This housing stands inside a vacuum pump's hollow rotor and holds the motor and the upper bearing. Heights are from the base's floor.

- Base: 50 mm register, 2.5 mm deep; four M4 threads on a 60 mm circle.
- Motor core: 44.08 mm across, 34 to 58 mm up, fitted from below. Its windings, 39 mm across, extend 12 mm beyond each end.
- Lead about 30 W from the core to the base, and grip the core at 100 °C.
- Bearing holder: 29.8 mm across, 81.8 to 92.8 mm up, on O-rings made for a 30 mm bore.
- Cover plate at 93 mm: 46 mm across, three M3 screws and three gas passages alternating on a 38 mm circle.
- A 14 mm hub turns inside.
- Rotor: 75 mm bore from 38 mm up, narrowing to 64 mm above 70 mm.
- A 3 × 10 mm thermistor sits near the bearing; motor leads leave through an 8 mm grommet, 14 mm up.
- No trapped gas. 1,000 a year.

Heat decides the material. The 3 mm wall round the core has a section of π(25² − 22²) = 443 mm². Leading 30 W down 46 mm of it takes 30 × 0.046 / (167 × 0.000443) = 19 K in 6061-T6. Stainless steel would need about ten times that.

The housing is turned, then drilled. The core is shrunk into a 44 mm bore against a 1 mm shoulder. The fit is 0.04 mm on the radius, and at 100 °C the aluminium outgrows the steel by 22 × 80 × 0.0000116 = 0.02 mm, so half remains. The 42 mm room above leaves 1.5 mm round the windings.

A 30 mm pocket at the top takes the bearing holder, with 0.5 mm free beneath it. The thermistor's hole enters the solid metal just under that pocket.

Screw and gas holes in the top run through to the winding room, so the threads trap no gas and nitrogen can pass round the bearing. A 68 mm flange carries the four M4 screws, and a 49.96 mm spigot centres the housing in the base.

The part in FreeCAD (millimetres):

```python
"""Motor housing."""

import FreeCAD as App
import Part
from FreeCAD import Vector
from math import cos, radians, sin

CORE = {3: 2.5}
CLEAR = {4: 4.5}
SLIP = 0.02
EDGE = 0.5
LEAD_IN = 0.8
FLOOR_Z = 22
REGISTER_H = 2.5
SOCKET_Z = 36
PURGE_D = 3
TAP_DEPTH = {"retainer": 6.5}
TOWER_R, TOWER_H, TOWER_NECK_R, TOWER_NECK_Z = 25, 93, 23, 75
TOWER_FLANGE_R, TOWER_FLANGE_T, TOWER_BOLT_R = 34, 4, 30
CORE_R = 22
CORE_H = 24
CORE_AT = 34
COIL_ROOM_R = 21
COIL_ROOM_H = 14
TOWER_ROOF = TOWER_H - CORE_AT - CORE_H - COIL_ROOM_H
GROMMET_R = 4
SENSOR_HOLE = 3.1
SENSOR_DEPTH = 9
SENSOR_AT = 78
LEAD_ANGLE = 90
SEAT_R = 15
HOLDER_H = 11
STOP_R = 12
END_FLOAT = 0.5
LIFT = 0.2
RETAINER_BOLT_R = 19


def polar(r, angle, z=0):
    return Vector(r * cos(radians(angle)), r * sin(radians(angle)), z)


def bolt_circle(r, count, z, start=0):
    """Mouths of evenly spaced holes that face up."""
    return [polar(r, start + 360 * k / count, z) for k in range(count)]


def revolved(*points):
    profile = [Vector(r, 0, z) for r, z in points]
    face = Part.Face(Part.makePolygon(profile + profile[:1]))
    return face.revolve(Vector(0, 0, 0), Vector(0, 0, 1), 360)


def holes(mouths, d, depth, outward=Vector(0, 0, 1), above=1):
    """Cutters that reach depth below the mouths and stand out above them."""
    return [Part.makeCylinder(d / 2, depth + above, mouth + outward * above, outward * -1) for mouth in mouths]


TOWER_HOLES = bolt_circle(TOWER_BOLT_R, 4, TOWER_FLANGE_T, 45)
RETAINER_TAPS, BYPASSES = (bolt_circle(RETAINER_BOLT_R, 3, TOWER_H, start) for start in (0, 60))
GROMMET_FACE, SENSOR_FACE = polar(TOWER_R, LEAD_ANGLE, SOCKET_Z - FLOOR_Z), polar(TOWER_NECK_R, LEAD_ANGLE, SENSOR_AT)

foot, shoulder = EDGE - REGISTER_H, CORE_AT + CORE_H
roof = shoulder + COIL_ROOM_H
seat = TOWER_H - LIFT - HOLDER_H - END_FLOAT
register_r = TOWER_R - SLIP

body = revolved(
    # Outside, from the foot up
    (CORE_R + EDGE, foot),
    (register_r - EDGE, foot),
    (register_r, foot + EDGE),
    (register_r, 0),
    (TOWER_FLANGE_R, 0),
    (TOWER_FLANGE_R, TOWER_FLANGE_T),
    (TOWER_R, TOWER_FLANGE_T),
    (TOWER_R, TOWER_NECK_Z - LEAD_IN),
    (TOWER_R - LEAD_IN, TOWER_NECK_Z),
    (TOWER_NECK_R, TOWER_NECK_Z),
    (TOWER_NECK_R, TOWER_H),
    # Inside, from the top down
    (SEAT_R + LEAD_IN, TOWER_H),
    (SEAT_R, TOWER_H - LEAD_IN),
    (SEAT_R, seat),
    (STOP_R, seat),
    (STOP_R, roof),
    (COIL_ROOM_R, roof),
    (COIL_ROOM_R, shoulder),
    (CORE_R, shoulder),
    (CORE_R, foot + EDGE),
)

cutters = holes(TOWER_HOLES, CLEAR[4], TOWER_FLANGE_T)
# These open into the coil room: the tapped holes trap no gas, and purge and vent gas go round the bearing
cutters += holes(RETAINER_TAPS, 3, TAP_DEPTH["retainer"])
cutters += holes(RETAINER_TAPS, CORE[3], TOWER_ROOF)
cutters += holes(BYPASSES, PURGE_D, TOWER_ROOF)
outward = polar(1, LEAD_ANGLE)
cutters += holes([GROMMET_FACE], 2 * GROMMET_R, TOWER_R - CORE_R + 1, outward)
cutters += holes([SENSOR_FACE], SENSOR_HOLE, SENSOR_DEPTH, outward)

for cutter in cutters:
    body = body.cut(cutter)

result = body
Part.show(result)
```
